We need the front cross beam of a bridge that carries the lifting column of a walking trainer. 300 a year.

Datum: middle of the beam, y along it. At each end a knee, cut from whatever section you choose, runs down and outward at 45°; the centrelines meet at y = ±436.5. The knees end in upright legs at y = ±540. The column's screws sit in threaded bosses, 19.8 mm in diameter, which pass upright through the beam at y = ±42 and are welded in. They press down with about 6 kN in all.

Two sheet boxes stand on top. Their M4 blind rivet nuts need 6 mm holes in material of 0.5 to 3 mm, at y = ±80 and ±370, 4 mm off the centreline on the side away from the column. A deck is welded along the other side, flush with the top. Indoors, wiped with disinfectant.

The beam bends between its legs. Taken as free to turn there, it sees 3,000 N × 498 mm = 1,494 N m.

Square tube, 45 × 45 × 2.5 mm in S355, has a section modulus of 5,450 mm³, so 274 MPa, and about 280 at the inner rivet nuts' holes, against a yield of 355. A 40 mm tube of the same wall would reach the yield itself. The 2.5 mm wall also suits the rivet nuts.

It is sawn from stock, 873 mm on the centreline, with 22.5° mitres so that beam and knee meet with equal faces. The top is the longer side.

The bosses get 20 mm holes through both walls. These lie where the bending is greatest, so the bosses must be welded in at both ends and dressed flush, to make good the wall. The four 6 mm holes go through the top wall only. All are drilled in a jig, and the beam is powder coated after welding.

CAD program (CadQuery, mm):

```python
"""Front beam. It runs along x from one end of its centreline, so the brief's y is x - 436.5; its y axis points up, and z toward the column."""

import math
import cadquery as cq

RAIL_Y = 540
SLEEVE_D = 20
DECK_Z = 484
ARCH, ARCH_R, ARCH_X, KNEE_Z = 45, 4, 94, 358
ARCH_WALL = 2.5
MITRE = 22.5
BEAM_Z = DECK_Z - ARCH / 2
BEAM_HALF = RAIL_Y - (BEAM_Z - KNEE_Z)
BOSS_Y = 42
BOX_SCREWS = [(-98, -370), (-98, -80)]
RIVET_HOLE = 6

length = 2 * BEAM_HALF
bore = ARCH - 2 * ARCH_WALL
run = ARCH * math.tan(math.radians(MITRE))

# Hollow section along x
section = cq.Workplane("YZ", origin=(-ARCH, 0, 0))
outside = section.rect(ARCH, ARCH).extrude(length + 2 * ARCH).edges("|X").fillet(ARCH_R)
inside = section.rect(bore, bore).extrude(length + 2 * ARCH).edges("|X").fillet(ARCH_R - ARCH_WALL)

# Mitres: the beam is longest at its top
mitred = (
    cq.Workplane("XY")
    .polyline([(-run, ARCH), (length + run, ARCH), (length - run, -ARCH), (run, -ARCH)])
    .close()
    .extrude(ARCH, both=True)
)

# Holes, drilled down from the top face
top = cq.Workplane("XZ", origin=(BEAM_HALF, ARCH / 2, 0))
bosses = top.pushPoints([(s * BOSS_Y, 0) for s in (-1, 1)]).circle(SLEEVE_D / 2).extrude(ARCH)
rivets = (
    top.pushPoints([(s * y, ARCH_X - abs(x)) for x, y in BOX_SCREWS for s in (-1, 1)])
    .circle(RIVET_HOLE / 2)
    .extrude(ARCH_WALL)
)

result = outside.cut(inside).intersect(mitred).cut(bosses).cut(rivets)
```
